- Passes the thrust of a press screw from the screw's collar to the shaft washer of a roller thrust bearing.
- Screw: shaft 30 in diameter; collar 46 across, with a root radius of 0.8.
- Bearing washer: 30 bore, 60 outside. Its whole face needs backing, because the rollers run out beyond the collar.
- Turns with the screw, inside a fixed bore of 61.5.
- Load: 54 kN at every stroke, two million strokes, in grease.
- 100 a year.

The collar reaches a radius of 23 and the washer 30, so unsupported the washer's rim would bend under the outer ends of the rollers. The ring has to spread the load 7 mm outward. At 12 mm thick it does so well inside a 45° cone.

I turn it from 42CrMo4 and grind both faces parallel, since any wedge would load one side of the bearing. Its outside is 59, which backs nearly the whole washer and turns 1.25 clear of the housing.

The bore is 30.03, a close slide on the shaft. At the collar end it has a 1 mm chamfer to clear the 0.8 root radius. The remaining contact, from 32 to 46 across, is 856 mm²: 54,000 ÷ 856 = 63 N/mm², an easy load for this steel.

The model, in build123d:

```python
"""Thrust ring."""

from build123d import *

SLIP = 0.03
LEAD_IN = 0.5
PUSH_BEARING = (30, 60, 18)
THRUST_RING = (59, 12)
THRUST_RING_OUT, THRUST_RING_IN = [(THRUST_RING[0], z, LEAD_IN) for z in (0, THRUST_RING[1])], [(PUSH_BEARING[0] + SLIP, 0, LEAD_IN), (PUSH_BEARING[0] + SLIP, THRUST_RING[1], 1)]


def outline(points, plane=Plane.XY):
    """A sketch through corners (u, v) or (u, v, radius)."""
    with BuildSketch() as sketch:
        Polygon(*[p[:2] for p in points], align=None)
        for u, v, radius in (p for p in points if len(p) == 3):
            fillet(sketch.vertices().sort_by_distance((u, v, 0))[0], radius)
    return plane * sketch.sketch


def chamfered(outside, inside=()):
    """The outside and the bore of a round piece as (diameter, z), with the chamfers of (diameter, z, chamfer) worked out."""
    inside = list(inside) or [(0, outside[0][1])]
    if inside[-1][1] < outside[-1][1]:
        inside.append((0, outside[-1][1]))
    loop = list(outside) + inside[::-1]
    made = []
    for k, (d, z, *size) in enumerate(loop):
        here = Vector(d / 2, z)
        ways = [(Vector(p[0] / 2, p[1]) - here).normalized() * size[0] for p in (loop[k - 1], loop[(k + 1) % len(loop)])] if size else [Vector()]
        made.append([(2 * (here + way).X, (here + way).Y) for way in ways])
    return sum(made[:len(outside)], []), sum(made[len(outside):], [])[::-1]


def turned(outside, inside=(), mode=Mode.ADD):
    if inside and inside[0][1] > outside[0][1]:
        inside = [(0, outside[0][1]), *inside]
    outside, inside = chamfered(outside, inside)
    revolve(outline([(d / 2, z) for d, z in outside + inside[::-1]], Plane.XZ), Axis.Z, mode=mode)


with BuildPart() as backing:
    turned(THRUST_RING_OUT, THRUST_RING_IN)

result = backing.part
```
